We need 80 blocks a year to hold together the guide-wheel forks of an outdoor rail trolley. Each fork has two flat cheeks with a wheel between them at either end, and the block joins the cheeks in the middle.

The cheeks must stand 30 mm apart. Two end plates, 67.5 mm apart, close on the block's ends. Heights are from the line through the wheels' axles. The cheeks have 5.5 mm screw holes at 15 mm, one in the middle and one 25.5 mm each way. Two M5 tie rods run through block and end plates at 22 mm, 10.5 mm either side of the fork's middle. The cheeks end at 27 mm.

Wheel loads of up to 1 kN go from the cheeks into slots in the end plates. The block only sets the gap and takes the clamping.

With the wheel loads going straight into the end plates, this can be a plain block of 6061-T6 flat bar, 67.5 × 30 × 20 mm, anodised against the weather. Its outer face is flush with the cheeks at 27 mm, and the 20 mm height takes in both rows of holes.

The three screw places are drilled 4.2 mm right through and tapped M5 from both sides, 14 mm deep. One drilling so serves two opposite screws and keeps them in line. The 2 mm between the threads stays plain.

The tie rods have 5.5 mm holes. They cross 7 mm above the screws, which leaves 1.75 mm between hole and thread. The block is faced, drilled and tapped from four sides, with no pockets to mill.

The model, in FreeCAD:

```python
"""Cheek block.

z = 0 is the face toward the rail, 7 mm above the line through the wheels' axles.
CHEEK_TOP, FORK_SCREW_B and FORK_TIE_B are heights from the rail's centre, which lies 62 mm below that line.
"""

import FreeCAD as App
import Part
from FreeCAD import Vector

CLEAR = {4: 4.5, 5: 5.5, 6: 6.6, 8: 9}
TAP_DRILL = {5: 4.2, 8: 6.8}
SCREW = 5  # all button heads are M5; those in tapped holes take thread locker and 4 N m
TAP_DEPTH = 14
BODY_L = 67.5  # clear between the end plates
FORK_GAP = 30
CHEEK_TOP = 89
FORK_BLOCK_H = 20
FORK_SCREW_B = 77
FORK_SCREW_Y = (-25.5, 0, 25.5)
FORK_TIE = 5
FORK_TIE_A = 10.5
FORK_TIE_B = 84
FORK_BLOCK_B = CHEEK_TOP - FORK_BLOCK_H

block = Part.makeBox(BODY_L, FORK_GAP, FORK_BLOCK_H, Vector(-BODY_L / 2, -FORK_GAP / 2, 0))
for side in (-1, 1):
    start = Vector(-BODY_L / 2 - 1, side * FORK_TIE_A, FORK_TIE_B - FORK_BLOCK_B)
    block = block.cut(Part.makeCylinder(CLEAR[FORK_TIE] / 2, BODY_L + 2, start, Vector(1, 0, 0)))
for y in FORK_SCREW_Y:
    start = Vector(y, -FORK_GAP / 2 - 1, FORK_SCREW_B - FORK_BLOCK_B)
    block = block.cut(Part.makeCylinder(TAP_DRILL[SCREW] / 2, FORK_GAP + 2, start, Vector(0, 1, 0)))
for side in (-1, 1):
    for y in FORK_SCREW_Y:
        start = Vector(y, side * FORK_GAP / 2, FORK_SCREW_B - FORK_BLOCK_B)
        block = block.cut(Part.makeCylinder(SCREW / 2, TAP_DEPTH, start, Vector(0, -side, 0)))  # tapped from both sides

result = block
Part.show(result)
```
